Two rails of 35 mm slotted profile, with their inner faces 215 mm apart, are tied by one bar near each end, and the same bar has to serve at both: 80 a year, outdoors. An M6 screw comes through each rail on the bar's axis and reaches 15.5 mm into its end, and the bar's faces must take M5 and M6 slot nuts at any place along it, for corner brackets, buffer posts, and at the front a plate with three M6 screws at 0 and ±39.5 mm from the middle. In the worst case the launcher's brake pulls on one bar with 2.1 kN, through two plates about 24 mm either side of the middle.

Nuts at any place on every face means slotted profile. Using the rails' own 35 mm section, with 8 mm slots, keeps one stock and one pattern of slot nut. It comes in 6063-T6, and the piece is simply sawn to 215 mm.

Both ends have the core hole tapped M6, 20 mm deep, which gives the screws their 15.5 mm with room to spare. The cut must be square, because the ends set the rails' distance and keep them parallel.

For strength I take all 2.1 kN on one bar, held only at its ends: 1,050 N × 83.5 mm = 88 N m. The section's modulus is about 2.7 cm³, so the stress is about 33 MPa, far under the alloy's yield.

There are no cross holes. With everything else in the slots, the front and rear bars stay the same piece, and fittings can be shifted at assembly.

The model, in CadQuery:

```python
"""Crossbar."""

import cadquery as cq

RAIL_X = 125
PROFILE = 35  # slot 8: takes the hammer nuts of the 30 series
HALF = PROFILE / 2
SLOT = 8.4
LIP, LIP_CHAMFER = 2.1, 0.8
CAVITY = 16.5
CORE = 14
CORE_HOLE = 5
CORE_TAP = 20  # depth of the M6 in a profile's end
WEB_OFFSET = 1.5
CORNER_VOID = (9.4, 15.7, 1.5)  # from, to, and the bevel of its inner corner
RAIL_IN = RAIL_X - HALF
LENGTH = 2 * RAIL_IN


def both_halves(half):
    return [*half, *((-x, y) for x, y in half[::-1])]


under = HALF - LIP
slot = (
    cq.Workplane("XY")
    .polyline(both_halves([
        (SLOT / 2 + LIP_CHAMFER + 1, HALF + 1),
        (SLOT / 2, HALF - LIP_CHAMFER),
        (SLOT / 2, under),
        (CAVITY / 2, under),
        (CAVITY / 2, CAVITY / 2 + WEB_OFFSET),
        (CORE / 2 - WEB_OFFSET, CORE / 2),
    ]))
    .close()
    .extrude(LENGTH)
)

near, far, bevel = CORNER_VOID
void = (
    cq.Workplane("XY")
    .polyline([(far, far), (near, far), (near, near + bevel), (near + bevel, near), (far, near)])
    .close()
    .extrude(LENGTH)
    .edges("|Z")
    .fillet(0.4)
)

bar = (
    cq.Workplane("XY")
    .rect(PROFILE, PROFILE)
    .extrude(LENGTH)
    .edges("|Z")
    .fillet(1.5)
)
for angle in (0, 90, 180, 270):
    for cut in (slot, void):
        bar = bar.cut(cut.rotate((0, 0, 0), (0, 0, 1), angle))

# the core, with an M6 in each end
result = (
    bar
    .faces(">Z").workplane(origin=(0, 0, 0)).hole(CORE_HOLE)
    .faces(">Z").workplane(origin=(0, 0, 0)).hole(6, CORE_TAP)
    .faces("<Z").workplane(origin=(0, 0, 0)).hole(6, CORE_TAP)
)
```
